Two proximity switches watch one jaw of a gripper from below and need a bracket on its round body, 70 mm across. x runs outward from the body's axis under that jaw, y left, z up from the robot's plate.

The switches are smooth barrels, 4 mm across and 22 mm long, standing upright with their faces at z 37.5. One is at x 39, y 2; the other at x 34.8, y −3.3, half sunk in a groove of the body. Each must slide up and down for setting and then be locked by an M3 set screw, 3 mm long, reached from outside. Their leads leave downward.

The body offers two M4 threads at z 21.75, y ±8.5, starting at x 33 and 8.8 mm deep. Stay below z 36 and within x 60. The load is only the pull of the leads, plus robot shocks. Oil mist. 500 a year; the bracket comes off on the robot to change a switch.

The bracket carries a few grams, so its shape follows from access. It is a bar of 6061, milled, 30 mm wide and 8.5 mm high, from z 17.5 to 26. Each barrel then shows at both ends and can be pushed either way.

The back is a saddle cut to the body's 35 mm radius, which seats the bar squarely. Two M4 cap screws pass through it beside the switches. With 16 mm screws, heads at x 41.5 and threads from x 33, 7.5 mm engages.

The switches stand in 4.05 mm bores with small lead-ins. The inner bore breaks out into the saddle, since that barrel lies half in the body. The outer one is so near the front that its set screw lacks length, so a boss 5.6 mm wide runs out to x 44. It just fits beside the 7 mm screw head, with 0.2 mm to spare. Both set screws are reached from the front.

The part in build123d (millimetres):

```python
"""Sensor holder. z = 0 is its underside, 17.5 above the robot's plate."""

from math import cos, radians, sin, sqrt
from build123d import *

EDGE_BREAK = 0.3
CLEARANCE_HOLE = {3: 3.4, 4: 4.5, 5: 5.5}
BODY_D = 70
HOLDER_W, HOLDER_H, HOLDER_BACK, HOLDER_FRONT, HOLDER_SADDLE, HOLDER_BEVEL = 30, 8.5, 34.5, 41.5, 24, 0.8
HOLDER_SCREW_Y = 8.5
OPEN_AT, EMPTY_AT = (39, 2), (34.8, -3.3)  # the jaw's foot, above the switches, leaves the first as the jaw starts to close, the second just before it is shut
SENSOR_D = 4
SENSOR_BORE = SENSOR_D + 0.05
GRUB_L = 3  # the switches' M3 set screws
BOSS_X, BOSS_W = OPEN_AT[0] + SENSOR_D / 2 + GRUB_L, 5.6  # the outer one's boss
DOWN = (Align.CENTER, Align.CENTER, Align.MAX)
FAR = 100  # beyond every piece


def polar(r, angle, y=0):
    """The point r out along an angle, and y to the left of that line."""
    a = radians(angle)
    return r * cos(a) - y * sin(a), r * sin(a) + y * cos(a)


def side(angle, r, z, y=0):
    """A plane that faces outward at an angle round the body; its y is up."""
    return Plane((*polar(r, angle, y), z), x_dir=(*polar(0, angle, 1), 0), z_dir=(*polar(1, angle), 0))


def mouth(d, width=EDGE_BREAK):
    """The lead-in of a hole, at the current locations."""
    Cone(d / 2 - width, d / 2 + width, 2 * width, align=DOWN, mode=Mode.SUBTRACT)


def holder_outline():
    """A bar with a saddle that lies on the body."""
    saddle_x = sqrt(BODY_D ** 2 - HOLDER_SADDLE ** 2) / 2
    half = [(saddle_x, HOLDER_SADDLE / 2), (HOLDER_BACK, HOLDER_W / 2), (BOSS_X, HOLDER_W / 2)]
    with BuildSketch() as outline:
        Polygon(*[(x, -y) for x, y in half], *half[::-1], align=None)
        Circle(BODY_D / 2, mode=Mode.SUBTRACT)
    return outline.sketch


with BuildPart() as holder:
    extrude(holder_outline(), HOLDER_H)
    with BuildSketch(Plane.YZ):
        with Locations(*[(way * HOLDER_W / 2, HOLDER_H) for way in (-1, 1)]):
            RegularPolygon(HOLDER_BEVEL, 4)
    extrude(amount=FAR, mode=Mode.SUBTRACT)
    # The switches' seats and set screws; the outer one has a boss between the seats of the two screws
    with Locations(*[at for x, y in (OPEN_AT, EMPTY_AT) for at in (Pos(x, y, HOLDER_H), Location((x, y), (180, 0, 0)))]):
        Hole(SENSOR_BORE / 2)
        mouth(SENSOR_D)
    with BuildSketch(side(0, HOLDER_FRONT, HOLDER_H / 2)):
        Rectangle(HOLDER_W, HOLDER_H)
        with Locations((OPEN_AT[1], 0)):
            Rectangle(BOSS_W, HOLDER_H, mode=Mode.SUBTRACT)
    extrude(amount=BOSS_X - HOLDER_FRONT, mode=Mode.SUBTRACT)
    for x, y in (OPEN_AT, EMPTY_AT):
        with Locations(side(0, BOSS_X, HOLDER_H / 2, y)):
            Hole(3 / 2, BOSS_X - x)  # M3
    with Locations(*[side(0, HOLDER_FRONT, HOLDER_H / 2, way * HOLDER_SCREW_Y) for way in (-1, 1)]):
        Hole(CLEARANCE_HOLE[4] / 2)

result = holder.part
```
